A coil spring presses each drive wheel of a small robot onto the floor. This piece holds the spring's upper end under a deck plate and keeps it in place.
- Deck: underside 253.4 mm above the floor, 6.35 thick, with a 6.6 hole for an M6 screw from above.
- Spring: upright below that hole, 28 outside, 2.8 wire, closed ends. Its upper end must sit 188 above the floor.
- Force: 63 N at rest, 118 N at full bump.
- The lower end travels with a swinging arm: 25 up and 22 down, while it shifts 9 forward and 5 back. The spring must be free to lean that far.
- At full bump the lower seat's screw reaches 126 above the floor.
- Dry, indoors. Two per robot, 50 a year.

The gap from deck to spring is 253.4 - 188 = 65.4 mm, and that is the body's length. I make it 28 mm across, like the spring, so the last coil rests on a full shoulder. At 118 N the stress is about 0.2 MPa, so strength decides nothing; aluminium bar turns quickly and keeps the piece light.

The coils are 22.4 mm inside. A stem of 21.8 mm centres them over the first 5 mm, then tapers to 16 mm at its end, 20 mm below the shoulder. A straight stem of that length would rub on the coils when the lower end swings 9 mm to the side. The stem ends 168 mm above the floor, 42 mm clear of the seat's screw at full bump.

The top is faced flat against the deck and has an M6 thread, 15 mm deep. One screw from above holds it.

CAD program (OpenSCAD, mm):

```openscad
// Spring post, the way up it is fitted: z = 0 is the shoulder, 188 above the floor, and the stem points down.

$fn = 96;

THICK = 6.35;
CASTER_H = 100;
RISER_H = 19.05;
FLOOR_Z = CASTER_H + RISER_H;
FLOOR_TOP = FLOOR_Z + THICK;
POST_H = 128;
DECK_Z = FLOOR_TOP + POST_H;
WHEEL_D = 150;
AXLE_Z = WHEEL_D / 2;
TAIL_R = 10;
SEAT_T = 3;
SPRING_WIRE = 2.8;
SPRING_D = 28;
SPRING_FITTED = 100;
SPRING_Z = AXLE_Z + TAIL_R + SEAT_T;

SPRING_SPIGOT_D = SPRING_D - 2 * SPRING_WIRE - 0.6;
SPRING_POST_L = DECK_Z - SPRING_Z - SPRING_FITTED;
CHAMFER = 0.5;

HOLE_D = 6;
HOLE_PITCH = 1;
HOLE_DEPTH = 15;  // that of the full size

// What drill and tap take away, down from z = 0.
module tapped(d, pitch, depth) {
    core = d - pitch;
    more = 3 * pitch;  // how much deeper than its full size the hole is drilled
    rotate_extrude()
        polygon([
            [0, 1],
            [0, -depth - more - 0.3 * core],
            [core / 2, -depth - more],
            [core / 2, -depth],
            [d / 2, -depth],
            [d / 2, 1]
        ]);
}

// The half section of the turned piece, revolved about z.
module spring_post() {
    rotate_extrude()
        polygon([
            [0, -20],
            [16 / 2, -20],
            [SPRING_SPIGOT_D / 2, -5],
            [SPRING_SPIGOT_D / 2, 0],
            [SPRING_D / 2 - CHAMFER, 0],
            [SPRING_D / 2, CHAMFER],
            [SPRING_D / 2, SPRING_POST_L - CHAMFER],
            [SPRING_D / 2 - CHAMFER, SPRING_POST_L],
            [0, SPRING_POST_L]
        ]);
}

difference() {
    spring_post();
    translate([0, 0, SPRING_POST_L])
        tapped(HOLE_D, HOLE_PITCH, HOLE_DEPTH);
}
```
